A truck's lifting frame hangs on two cranks, and only the right-hand pivot locates it sideways. This part is the left-hand pivot's housing: it sits in a 40.2 mm hole in an 8 mm steel chassis plate, midway between two crank cheeks whose inner faces are 22 mm apart, and holds a wrapped bush of 20 mm bore, 23 mm outside and 15 mm length. The crank swings 26° under up to 13 kN and may stand 2 mm to either side of its nominal place; 200 are needed a year.

If this housing filled the crank as a locating pivot does, the two sides would fight over the frame's position. I make it 16 mm long. That leaves (22 − 16)/2 = 3 mm to each cheek, more than the 2 mm shift, and still covers the 15 mm bush. Pressure on the bush is 13,000/(20 × 15) = 43 MPa.

It is a plain ring turned from S355 bar, 40 mm outside, which welds readily to the plate. It stands 4 mm proud on each face, enough for a fillet weld all round. Welding would pull a finished bore out of round, so the ring is drilled undersize and reamed to 23 mm in the chassis. The 8.5 mm wall keeps its shape when the bush is pressed in. Edges have 0.5 mm chamfers.

CAD program (build123d, mm):

```python
"""Floating boss."""

from math import radians, sin, tan
from build123d import *

PIN = 20
BUSH = {16: 18, 18: 20, 20: 23, 35: 39}  # wrapped bushes: bore and H7 seat, which their own oversize grips
LUG_BOSS = 40
FLOATING_L = 16


def facing(edges, on):
    face = Face(Wire(edges))
    return on * (face if face.normal_at().Z > 0 else -face)


def outline(*corners, on=Plane.XY):
    """A face through corners (x, y). A third number rounds that corner; a negative one chamfers it."""
    points, edges, ends = [Vector(c[0], c[1]) for c in corners], [], []
    for k, (p, corner) in enumerate(zip(points, corners)):
        size = corner[2] if len(corner) > 2 else 0
        a, b = (points[k - 1] - p).normalized(), (points[(k + 1) % len(points)] - p).normalized()
        half = radians(a.get_angle(b)) / 2
        run = size / tan(half) if size > 0 else -size
        ends.append((p + a * run, p + b * run))
        if size > 0:
            edges.append(Edge.make_three_point_arc(ends[k][0], p + (a + b).normalized() * (size / sin(half) - size), ends[k][1]))
        elif size < 0:
            edges.append(Edge.make_line(*ends[k]))
    edges += [Edge.make_line(a[1], b[0]) for a, b in zip(ends, ends[1:] + ends[:1]) if (a[1] - b[0]).length > 1e-6]
    return facing(edges, on)


def section(*corners):
    """Half the section (radius, z) of a turned piece."""
    return outline(*corners, on=Plane.XZ)


def tube(outside, bore, z0, z1, edge=0.5):
    return section((bore / 2, z0, -edge), (outside / 2, z0, -edge), (outside / 2, z1, -edge), (bore / 2, z1, -edge))


length = FLOATING_L

with BuildPart() as boss:
    revolve(tube(LUG_BOSS, BUSH[PIN], 0, length))

result = boss.part
```
